In a robot's wrist, a belt at the side drives a mitre gear in the middle. This shaft joins the two. Datum: the gears' common apex, z out toward the belt; mm.

- **Mitre gear:** from z 7.2 to 20.5, then a 0.5 shim. Its bore is 8, with a 0.5 flat as far as z 17.5 and round behind that. An M4 screw and washer hold it from the end.
- **Bearings:** two, 15 × 28 × 7, side by side from z 25.5 to 39.5; inner rings about 19.3 outside. A circlip in front of them leaves Ø24 open.
- **Clamping:** M15 × 1 bearing nut, 5 thick, on a 2 mm ring.
- **Pulley:** bore 8 with a 0.5 flat, web z 52 to 58.5, M4 screw and washer.

Torque is 1 N m at peak, reversing, at up to 5,200 rpm. The belt pulls about 70 N. Everything must come apart for a change of shim. One per robot, 1,000 a year.

Both ends must come off for shimming, so the gear and the pulley each slide onto a plain Ø8 seat with a flat, and an M4 screw in the shaft's end holds them. The ends stop 0.3 mm short of the gear's and the pulley's faces, so the washers press on the parts and not on the shaft.

Between them a Ø18.5 collar sets the gear's place. It bears on the inner ring only and passes the circlip. The nut pulls both bearings against it. It goes on with medium-strength thread locker, since the drive reverses and the shaft has no slot for a lock washer. The Ø15 seat is 0.01 mm oversize for a light press, and its thread starts at z 38, under the second bearing, so that the nut can tighten fully.

C45 bar, turned from both ends, is strong enough. In the Ø8 ends, counted as the Ø7 round that the flat leaves, less the M4 hole, 1 N m gives about 17 MPa.

CAD program (build123d, mm):

```python
"""Cross shaft."""

import math
from collections import namedtuple
from build123d import *

Facing = namedtuple("Facing", "side level box stock corner", defaults=[6, 10])
Bore = namedtuple("Bore", "side level points d depth cored fit lead_in", defaults=[0, False, True])  # a fit is H7
Annulus = namedtuple("Annulus", "side level points d depth boss")  # a recess round a boss
Drill = namedtuple("Drill", "side level points d depth sink angle", defaults=[0, None])  # angle: of the point, if not the carbide drill's
Ream = namedtuple("Ream", "side level points d depth")
Tap = namedtuple("Tap", "side level points d depth drilled", defaults=[0])
Slot = namedtuple("Slot", "side level points d depth travel")  # travel: along the first of the two coordinates
Turned = namedtuple("Turned", "outside inside grooves edge", defaults=[(), (), 0.5])


def rect(a0, b0, a1, b1, r=0):
    return [(a0, b0, r), (a1, b0, r), (a1, b1, r), (a0, b1, r)]


CENTRE = (0, 0)
LEAD_IN = 0.5
DRILL_POINT = 140
PRESS = 0.01
PIPE_EIGHTH = 9.73
PITCH = {3: 0.5, 4: 0.7, 5: 0.8, 6: 1, 8: 1.25, PIPE_EIGHTH: 0.907, 10: 1.5, 12: 1.75, 16: 2}
TAP_DRILL = {3: 2.5, 4: 3.3, 5: 4.2, 6: 5, 8: 6.8, PIPE_EIGHTH: 8.8, 10: 8.5, 12: 10.2, 16: 14}
FLAT_DEPTH = 0.5
WRIST_SHAFT = 8
PULLEY_Y = 52
PULLEY_WEB = 6.5
CROSS_SHAFT_BEARING = (15, 28, 7)
CROSS_LIP = 39.5
SHAFT_END = PULLEY_Y + PULLEY_WEB - 0.3
MITRE_FRONT = 7.2
MITRE_BACK = 21
CROSS_BEARINGS_Y = (CROSS_LIP - 2 * CROSS_SHAFT_BEARING[2], CROSS_LIP - CROSS_SHAFT_BEARING[2])
CROSS_SHAFT = Turned((MITRE_FRONT + 0.3, WRIST_SHAFT, MITRE_BACK, 18.5, CROSS_BEARINGS_Y[0],
                      CROSS_SHAFT_BEARING[0] + PRESS, 48, 11, PULLEY_Y, WRIST_SHAFT, SHAFT_END), (), (), 0.3)


def shaft_flat(start, end, d=WRIST_SHAFT):
    return Facing("+X", d / 2 - FLAT_DEPTH, (-12, start, 12, end), FLAT_DEPTH, 3)


CROSS_SHAFT_CUTS = {"pulley flat": shaft_flat(PULLEY_Y, SHAFT_END + 2), "gear flat": shaft_flat(MITRE_FRONT - 2, MITRE_BACK - 3),
                    "pulley thread": Tap("+Z", SHAFT_END, [CENTRE], 4, 9), "gear thread": Tap("-Z", MITRE_FRONT + 0.3, [CENTRE], 4, 9)}


def way(side):
    return Vector(*(float(side[0] + "1") * (axis == side[1]) for axis in "XYZ"))


def point(side, level, a=0, b=0):
    return Vector({"X": (level, a, b), "Y": (a, level, b), "Z": (a, b, level)}[side[-1]])


def spot(side, level, a=0, b=0):
    """A place on a face, its z looking out of the face."""
    return Plane(point(side, level, a, b), (0, 1, 0) if side[1] == "X" else (1, 0, 0), way(side)).location


def across(axis, level):
    return {"X": Plane.YZ.offset(level), "Y": Plane.XZ.offset(-level), "Z": Plane.XY.offset(level)}[axis]


def outline(corners):
    """A sketch through corners (a, b) or (a, b, radius)."""
    turn = sum(p[0] * q[1] - q[0] * p[1] for p, q in zip(corners, [*corners[1:], corners[0]]))
    with BuildSketch() as sketch:
        Polygon(*[c[:2] for c in corners][::1 if turn > 0 else -1], align=None)
        for a, b, r in (c for c in corners if len(c) > 2 and c[2]):
            fillet(sketch.vertices().sort_by_distance((a, b, 0))[0], r)
    return sketch.sketch


def stadium(a0, a1, r, b=0):
    with BuildSketch() as sketch:
        with Locations(((a0 + a1) / 2, b)):
            SlotCenterToCenter(a1 - a0, 2 * r)
    return sketch.sketch


def pad(axis, start, end, sketch, draft=0, edge=0, mode=Mode.ADD):
    """Extrudes a sketch or a list of corners along an axis, with draft and a rounded far edge."""
    face = (across(axis, start) * (outline(sketch) if isinstance(sketch, list) else sketch)).face()
    along = way("+" + axis) * math.copysign(1, end - start)
    with BuildPart() as boss:
        extrude(face if face.normal_at().dot(along) > 0 else -face, abs(end - start), taper=draft)
        if edge:
            fillet(boss.faces().sort_by(Axis((0, 0, 0), along))[-1].edges(), edge)
    add(boss.part, mode=mode)


def spun(corners, at=Location(), mode=Mode.ADD):
    """Revolves corners (radius, z) or (radius, z, fillet) about the z of a place."""
    with BuildPart() as round_body:
        revolve(Plane.XZ * outline(corners), Axis.Z)
    add(at * round_body.part, mode=mode)


def contour(steps, edge, inside=False):
    """The corners (radius, z) of stepped diameters, with every outer corner chamfered."""
    levels, radii, out = steps[::2], [d / 2 for d in steps[1::2]], -1 if inside else 1
    corners = []
    for k, r in enumerate(radii):
        for z, other, inward in ((levels[k], k - 1, 1), (levels[k + 1], k + 1, -1)):
            proud = r > 0 and (other not in range(len(radii)) or out * (r - radii[other]) > edge)
            corners += [(r - out * edge, z), (r, z + inward * edge)][::inward] if proud and edge else [(r, z)]
    return corners


def turn(shape, at=Location(), mode=Mode.ADD):
    inner = contour(shape.inside, shape.edge, True) if shape.inside else [(0, shape.outside[0]), (0, shape.outside[-1])]
    spun(contour(shape.outside, shape.edge) + inner[::-1], at, mode)
    for d, start, end in shape.grooves:
        spun(rect(0, start, d / 2, end), at, Mode.SUBTRACT)


def drill_depth(cut):
    """How deep the drill's full diameter goes under a tap or reamer."""
    return cut.depth + 1 if isinstance(cut, Ream) else cut.drilled or cut.depth + 3 * PITCH[cut.d]


def hole_profile(cut):
    r, tip = cut.d / 2, 1 / math.tan(math.radians((getattr(cut, "angle", None) or DRILL_POINT) / 2))
    if isinstance(cut, (Tap, Ream)):
        core, deep = TAP_DRILL[cut.d] / 2 if isinstance(cut, Tap) else r - 0.1, drill_depth(cut)
        return [(0, 0), (r, 0), (r, -cut.depth), (core, -cut.depth), (core, -deep), (0, -deep - core * tip)]
    mouth = (cut.sink - cut.d) / 2 if getattr(cut, "sink", 0) else LEAD_IN * (isinstance(cut, Bore) and cut.fit and cut.lead_in)
    lead = [(r + mouth, 0), (r, -mouth)] if mouth else [(r, 0)]
    return [(0, 0), *lead, (r, -cut.depth), (0, -cut.depth - r * tip * isinstance(cut, Drill))]


def cutter(cut):
    """What one feature takes away: a solid for each of its places."""
    with BuildPart() as swept:
        if isinstance(cut, Facing):
            pad(cut.side[1], cut.level, cut.level + int(cut.side[0] + "1") * (cut.stock + 0.2), rect(*cut.box, cut.corner))
        elif isinstance(cut, Slot):
            pad("Z", 0, -cut.depth, stadium(-cut.travel / 2, cut.travel / 2, cut.d / 2))
        elif isinstance(cut, Annulus):
            spun(rect(cut.boss / 2, -cut.depth, cut.d / 2, 0))
        else:
            spun(hole_profile(cut))
    return [swept.part] if isinstance(cut, Facing) else [spot(cut.side, cut.level, *p) * swept.part for p in cut.points]


def machine(cuts):
    """Takes a piece's faces, bores and holes off the part in hand."""
    add([solid for cut in cuts.values() for solid in cutter(cut)], mode=Mode.SUBTRACT)


shape = CROSS_SHAFT
cuts = CROSS_SHAFT_CUTS

with BuildPart() as piece:
    turn(shape)
    if cuts:
        machine(cuts)

result = piece.part
```
